High-current sockets on a drone have no fixing holes of their own. We need a holder that fastens one to a flat plate, so that a hand can push in and pull out its plug.

The socket lies on the plate, which is z 0. Its mouth is at x 0 and its body runs back to x 22. It is 28 wide, centred on y 0, and 13 high. Across the middle of its top face runs a grip recess, 8 long, 20 wide and 1 deep. The plug arrives from negative x, and two thick leads leave at x 22. The plate offers two M3 threads, at (19, ±19.5).

Allow 100 N along x in both directions. Some plates stand upright, so the socket mustn't drop out sideways either. All measures are in mm. 250 a year, five on each craft.

Friction alone shouldn't hold a socket that is pulled every day, so the holder uses the recess in its top. I make it a saddle with a rib that drops 0.9 mm into that recess. The rib is 19.6 mm wide, so 100 N press on 17.6 mm², or 5.7 MPa, which nylon bears well.

With the plate, the saddle forms a tunnel, open at both ends for plug and leads. It has 2 mm walls and 0.2 mm of play across the socket. It starts 3.5 mm behind the mouth, which leaves the plug's shell free. Two ears, 3 mm thick with 3.4 mm holes, reach out to the screws near the back. Screwed down, the roof holds the socket on the plate, whichever way that stands.

At 250 a year an injection mould doesn't pay, so I print it in PA12 powder, which needs no supports and no tool.

The model, in build123d:

```python
"""Socket holder. A saddle over a QS8 socket, whose mouth lies at x = 0. A rib in the socket's grip takes the plug's push and pull."""

from build123d import *

UP = (Align.CENTER, Align.CENTER, Align.MIN)
DOWN = (Align.CENTER, Align.CENTER, Align.MAX)
CLEAR = {3: 3.4, 4: 4.5}
GLUE_GAP, PRINT_PLAY = 0.1, 0.2
QS8 = (22, 28, 13)
QS8_GRIP = (8, 20, 1)
HOLDER_T, HOLDER_EAR, HOLDER_SCREWS = 2, (7, 3), [(19, -19.5), (19, 19.5)]  # the saddle over a socket: wall, and diameter and thickness of its ears

(long, wide, high), (ear, thick), (grip_l, grip_w, grip_deep) = QS8, HOLDER_EAR, QS8_GRIP
with BuildPart() as holder:
    with BuildSketch():
        with Locations((HOLDER_SCREWS[0][0], 0)):
            SlotCenterToCenter(2 * HOLDER_SCREWS[1][1], ear, rotation=90)
        with Locations(*HOLDER_SCREWS):
            Circle(CLEAR[3] / 2, mode=Mode.SUBTRACT)
    extrude(amount=thick)
    with Locations((HOLDER_SCREWS[0][0] + ear / 2, 0, 0)):
        Box(long - 3, wide + PRINT_PLAY + 2 * HOLDER_T, high + HOLDER_T, align=(Align.MAX, Align.CENTER, Align.MIN))
    Box(3 * long, wide + PRINT_PLAY, high, align=UP, mode=Mode.SUBTRACT)
    with Locations((long / 2, 0, high)):
        Box(grip_l - PRINT_PLAY, grip_w - 2 * PRINT_PLAY, grip_deep - GLUE_GAP, align=DOWN)

result = holder.part
```
